Two curved waist wings hold an exoskeleton against the wearer's sides, and each needs something soft between its hard inner face and the body. That face has a radius of 194 mm about an upright axis, runs 77° forward from the wing's hinge and is 72 mm high at its free end; its lower edge rises within about 60 mm of the hinge. When both hips push hardest, the waist belt pulls with 610 N. The wearer sweats and moves for three hours at a time. The number needed is 100 a year.

A belt pull of 610 N round a radius of 186 mm, on a strip 64 mm high, presses with 610 / (186 × 64) = 0.05 MPa. That is a peak, but on a hard edge it would hurt, so the whole contact is foam.

I laser-cut a plain rectangle from 8 mm sheet and bend it onto the wing with glue. At this radius the faces stretch or shorten by only 4 / 190, about 2%, so the foam needs no forming.

The strip covers 15° to 73° of the wing, about 196 mm along the glued face. It leaves out most of the part near the hinge where the wing is cut away below, and stops short of the free end. At 64 mm high it leaves 4 mm of the wing bare above and below at the free end. The outline is symmetrical, so one piece fits both sides.

The part in FreeCAD (millimetres):

```python
"""Wing cushion, bent as it lies on the wing.

The origin is on the hinge's axis, level with the middle of the wing's free end. x leaves the hinge along the wing,
y points away from the wearer and z up. The upright axis of the wing's curve is at x = 0, y = -201.
"""

import math
import FreeCAD as App
import Part
from FreeCAD import Vector

WAIST_R = 201
WAIST_T = 14


def polar(r, angle, about=(0, 0), z=0):
    return Vector(about[0] + r * math.cos(math.radians(angle)), about[1] + r * math.sin(math.radians(angle)), z)


def sector(r0, r1, a0, a1, about=(0, 0), z=0):
    inner, outer = [Part.Arc(*[polar(r, a, about, z) for a in (a0, (a0 + a1) / 2, a1)]).toShape() for r in (r0, r1)]
    start, end = [Part.makeLine(polar(r0, a, about, z), polar(r1, a, about, z)) for a in (a0, a1)]
    return Part.Face(Part.Wire([inner, end, outer, start]))


def wing_band(r, inner, outer, a0, a1, z=0):
    return sector(r + inner, r + outer, 90 - a0, 90 - a1, (0, -r), z)


CUSHION_T, CUSHION_ARC, CUSHION_H = 8, (15, 73), 64


def make_wing_cushion():
    band = wing_band(WAIST_R, -WAIST_T / 2 - CUSHION_T, -WAIST_T / 2, *CUSHION_ARC, z=-CUSHION_H / 2)
    return band.extrude(Vector(0, 0, CUSHION_H))


result = make_wing_cushion()
Part.show(result)
```
